A motor's encoder rides on the shaft's tail, and this part keeps its body from turning. It must let that body move 0.5 mm along the shaft and follow 0.01 mm of run-out, without loading the encoder's small bearings.

Datum: shaft axis. The encoder has two M3 threads at (±20, 0), in pads 7 mm across and 1.5 mm high. The housing has two at (0, ±32), on bosses 8 mm across. Pads and bosses meet the tether from opposite sides. The shaft passing through is 12 mm across. This part must stay within x ±24.5 and y ±40, and clear an 8.4 mm boss at (-25, 34.4).

The encoder body weighs 75 g and is 50 mm across. In rotation it should not resonate below 1,500 Hz. At assembly we turn it up to 5 degrees either way, then clamp it. 8,000 a year; dry, up to 100 °C.

Stiff in rotation and soft along the shaft: a flat sheet does both if its leaves lie the right way. Turning the encoder pushes its screws along y, so they sit in the middle of two leaves that run along y. The housing's screws are pushed along x and sit on leaves along x. Torque therefore pulls the leaves lengthwise, while axial movement only bends them.

The leaves are 1.6 mm wide and 0.4 mm thick. The body's inertia is about 2.6 x 10⁻⁵ kg m², so 1,500 Hz needs some 2,300 N m/rad. I estimate 4,300, and about 2 N for 0.5 mm of axial movement. Both are still to be tested.

The material is hard 301 strip, which springs without heat treatment, stamped flat with no bends to hold. Eyes of 7.4 mm spread the clamping, and roots of R0.9 keep cracks away. The housing's holes are curved slots of 5 degrees each way. A 16 mm hole clears the shaft.

The model, in build123d:

```python
"""Encoder tether."""

from build123d import *

M3_HOLE = 3.4
TETHER_T, TETHER_BORE, TETHER_CORNER, TETHER_EYE = 0.4, 16, 3, 7.4
LEAF_W, LEAF_GAP, LEAF_REACH, LEAF_POST, LEAF_END_R, LEAF_ROOT_R = 1.6, 5.2, 16, 4, 1.5, 0.9
WING_SCREW_R, WING_SWING, ENCODER_SCREW_R = 32, 5, 20


def tether_outline():
    """A stiff middle; two leaves along y carry the encoder, and two along x hang on the housing."""
    half_x, half_y = ENCODER_SCREW_R + LEAF_W / 2, WING_SCREW_R + LEAF_W / 2
    swing = Edge.make_circle(WING_SCREW_R, start_angle=90 - WING_SWING, end_angle=90 + WING_SWING)
    on_leaf = lambda v: abs(abs(v.X) - ENCODER_SCREW_R) < LEAF_W and abs(v.Y) < TETHER_EYE or abs(abs(v.Y) - WING_SCREW_R) < 0.51 * LEAF_W and abs(v.X) < TETHER_EYE
    with BuildSketch() as shape:
        RectangleRounded(2 * half_x, 2 * half_y, TETHER_CORNER)
        with PolarLocations(half_x - LEAF_W - LEAF_GAP / 2, 2):
            RectangleRounded(LEAF_GAP, 2 * LEAF_REACH, LEAF_END_R, mode=Mode.SUBTRACT)
        with PolarLocations(half_y - LEAF_W - LEAF_GAP / 2, 2, 90):
            RectangleRounded(LEAF_GAP, 2 * (half_x - LEAF_POST), LEAF_END_R, mode=Mode.SUBTRACT)
        with PolarLocations(ENCODER_SCREW_R, 2):  # an eye in the middle of each leaf
            Circle(TETHER_EYE / 2)
        with PolarLocations(0, 2):
            SlotArc(swing, TETHER_EYE)
        fillet(shape.vertices().filter_by(on_leaf), LEAF_ROOT_R)
        with PolarLocations(ENCODER_SCREW_R, 2):
            Circle(M3_HOLE / 2, mode=Mode.SUBTRACT)
        with PolarLocations(0, 2):  # curved slots, to set the commutation angle
            SlotArc(swing, M3_HOLE, mode=Mode.SUBTRACT)
        Circle(TETHER_BORE / 2, mode=Mode.SUBTRACT)
    return shape.sketch


with BuildPart() as tether:
    extrude(tether_outline(), amount=TETHER_T)

result = tether.part
```
